Job: pass a drive's push into the backrest of a patient trolley. Two equal lugs, one on each side of a lengthwise spine, hold the bolt through the drive's eye. That makes 400 lugs a year.

The spine is 50 mm wide and 25 mm deep and ends square against a cross tube at the head end. Its top is level with the cross tube's and lies under a plywood board. From the corner where the spine's underside meets the cross tube's face, the 12 mm bolt is 62 mm down and 17.6 mm toward the foot.

Each lug takes up to 3 kN, pushing toward the head within 8° of the spine's direction. The lugs are welded on, and the bolt must stay square to the spine.

The push acts 62 mm below the spine, so the lug is mainly a short cantilever in its own plane. A flat plate on each side of the spine is stiff in that direction and keeps the bolt square. I laser cut it from 7.94 mm S355, weld it and powder coat it with the bolt hole masked.

At the spine's underside the lug is 43 mm wide. There, 3,000 N × 62 mm gives about 76 MPa, against a yield of 355 MPa.

The plate covers 22 mm of the spine's 25 mm side. The 3 mm left at the top is a ledge for the weld, which keeps it below the board. Its head-side edge stands against the cross tube's face and is welded there too, so the push goes straight into that tube.

Around the bolt the lug ends in a 17 mm radius with a 12.3 mm hole, leaving nearly 11 mm of steel.

The part in FreeCAD (millimetres):

```python
"""Back lug, from the side: x toward the foot, y up, origin on the bolt's axis at mid-thickness.
BACK_TOP, HEAD_X and BACK_FRONT are measured from the backrest's hinge."""

from math import acos, atan2, cos, dist, sin

import FreeCAD as App
import Part
from FreeCAD import Vector

LIGHT_W, LIGHT_H = 25.4, 25.4
PLATE = 7.94
PIN_HOLE = 12.3
KNUCKLE_D = 18
BACK_L = 575
BACK_TOP = -KNUCKLE_D / 2
HEAD_X = LIGHT_W - BACK_L  # inner face of the head tube
BACK_FRONT = (-532, -96)


def tangent(point, centre, radius, side):
    """Where a line from the point touches the circle."""
    a = atan2(point[1] - centre[1], point[0] - centre[0]) + side * acos(radius / dist(point, centre))
    return centre[0] + radius * cos(a), centre[1] + radius * sin(a)


def lug_outline(corners, pin, radius):
    """Anticlockwise through the corners, then round a boss at the pin."""
    start = tangent(corners[0], pin, radius, -1)
    end = tangent(corners[-1], pin, radius, 1)
    points = [Vector(x, y, 0) for x, y in [start, *corners, end]]
    boss = Part.Arc(points[-1], Vector(pin[0], pin[1] - radius, 0), points[0])
    return Part.Wire([*Part.makePolygon(points).Edges, boss.toShape()])


def from_pin(pin, *corners):
    return [(x - pin[0], z - pin[1]) for x, z in corners]


corners = from_pin(BACK_FRONT, (HEAD_X + 46, BACK_TOP - 3), (HEAD_X, BACK_TOP - 3), (HEAD_X, BACK_TOP - LIGHT_H))

lug = Part.Face(lug_outline(corners, (0, 0), 17)).extrude(Vector(0, 0, PLATE))
lug.translate(Vector(0, 0, -PLATE / 2))
hole = Part.makeCylinder(PIN_HOLE / 2, PLATE + 2, Vector(0, 0, -PLATE / 2 - 1))

result = lug.cut(hole)
Part.show(result)
```
